- Covers a battery box outdoors and is the deck on which a life-size figure stands.
- Datum: centre of the box's top plane; x left, y rearward, in mm.
- Box: walls at x = ±245, y = -275 and 270; lips reach x = ±273 and y = 295. Their 8 mm holes: (±261, ±220), (±50, 283), (±130, 283).
- Two 32 mm leg tubes pass through at (±90, 205), to be sealed; channels 94 mm wide under x = ±90 carry them.
- A lamp board's foot on top, with 8 mm holes at (±175, -225) and (±215, -225).
- A cable socket with M16 thread at (200, -150).
- A solar panel's end face limits the front: it slopes from y = -308, 2 mm above the datum plane, to y = -297, 20 mm below it.
- Sandbag hooks at all four corners; 200 N down on any of them.
- Rain must not get in. 400 a year.

The lid must overhang the lips to shed rain, and 600 mm square does so: the rear lip ends 3 mm inside the turned-down edge, and the panel's sloping end still clears the front edge by nearly 2 mm. It is S235 sheet, laser-cut and folded, then powder coated with its channels.

The plate is 2 mm. A 200 N load at a corner hole acts 35 mm outside the box's corner, which is 7 N m over some 100 mm of plate, or 105 MPa. The edges turn down 12 mm all round; they stiffen the rim and make the drip edge.

The twelve 6 mm holes take pressed-in M6 studs, eight pointing down to the lips and four up to the lamp board. Pressed studs fill their holes, so no bolt hole is left to leak. The 38 mm leg holes take rubber grommets. The 8 mm hook holes sit 20 mm from the edges, outside the box, so water through them falls on the road.

The part in CadQuery (millimetres):

```python
"""Lid."""

import math
import cadquery as cq

LID = 600
LID_T = 2
LID_EDGE = 12
TIE_HOLE, TIE_AT = 8, 280  # holes in the lid's four corners for the steel hooks of sandbags or guy lines
BOX_W = 490
BOX_REAR = 270
SIDE_STUDS = [(s * (BOX_W / 2 + 16), y) for s in (-1, 1) for y in (-220, 220)]
REAR_STUDS = [(s * x, BOX_REAR + 13) for s in (-1, 1) for x in (50, 130)]
LID_STUDS = SIDE_STUDS + REAR_STUDS
GLAND_HOLE, LAMP_OUTLET = 16.2, (200, -150)  # the lamp board's lead plugs into the lid
BOARD_Y = -255
BOARD_FOOT = 60
RIB_X = 195
BOARD_STUDS, BOARD_STUD_Y = [s * RIB_X + u * 20 for s in (-1, 1) for u in (-1, 1)], BOARD_FOOT / 2
LEG_X = 90
LEG_Y = 205
LEG_SEAL = (31, 38, 44, 3)  # grommet in the lid: bore, groove, lips across and high
SIDES = (-1, 1)  # the figure's right, then its left


def flange(size, edge, t):
    """A bend of one thickness' radius and the flat beyond it, on the +X edge of a sheet that is size across outside."""
    x, z = size / 2 - 2 * t, -t  # the bend's centre
    c = math.sqrt(0.5)
    return (
        cq.Workplane("XZ")
        .moveTo(x, t)
        .threePointArc((x + 2 * t * c, z + 2 * t * c), (x + 2 * t, z))
        .lineTo(x + 2 * t, t - edge)
        .lineTo(x + t, t - edge)
        .lineTo(x + t, z)
        .threePointArc((x + t * c, z + t * c), (x, 0))
        .close()
        .extrude(size / 2 - 3 * t, both=True)
    )


def tray(w, h, t):
    """The flat middle of a folded sheet that is w by h outside, with its corners notched for the bends."""
    return (
        cq.Workplane("XY")
        .rect(w - 4 * t, h - 6 * t)
        .extrude(t)
        .union(cq.Workplane("XY").rect(w - 6 * t, h - 4 * t).extrude(t))
    )


t = LID_T
lid = tray(LID, LID, t)
for angle in (0, 90, 180, 270):
    lid = lid.union(flange(LID, LID_EDGE, t).rotate((0, 0, 0), (0, 0, 1), angle))

result = (
    lid.faces(">Z")
    .workplane(origin=(0, 0, 0))
    .pushPoints([(s * LEG_X, LEG_Y) for s in SIDES])
    .hole(LEG_SEAL[1])
    .pushPoints([(s * TIE_AT, u * TIE_AT) for s in SIDES for u in SIDES])
    .hole(TIE_HOLE)
    .pushPoints(LID_STUDS + [(x, BOARD_Y + BOARD_STUD_Y) for x in BOARD_STUDS])
    .hole(6)
    .pushPoints([LAMP_OUTLET])
    .hole(GLAND_HOLE)
)
```
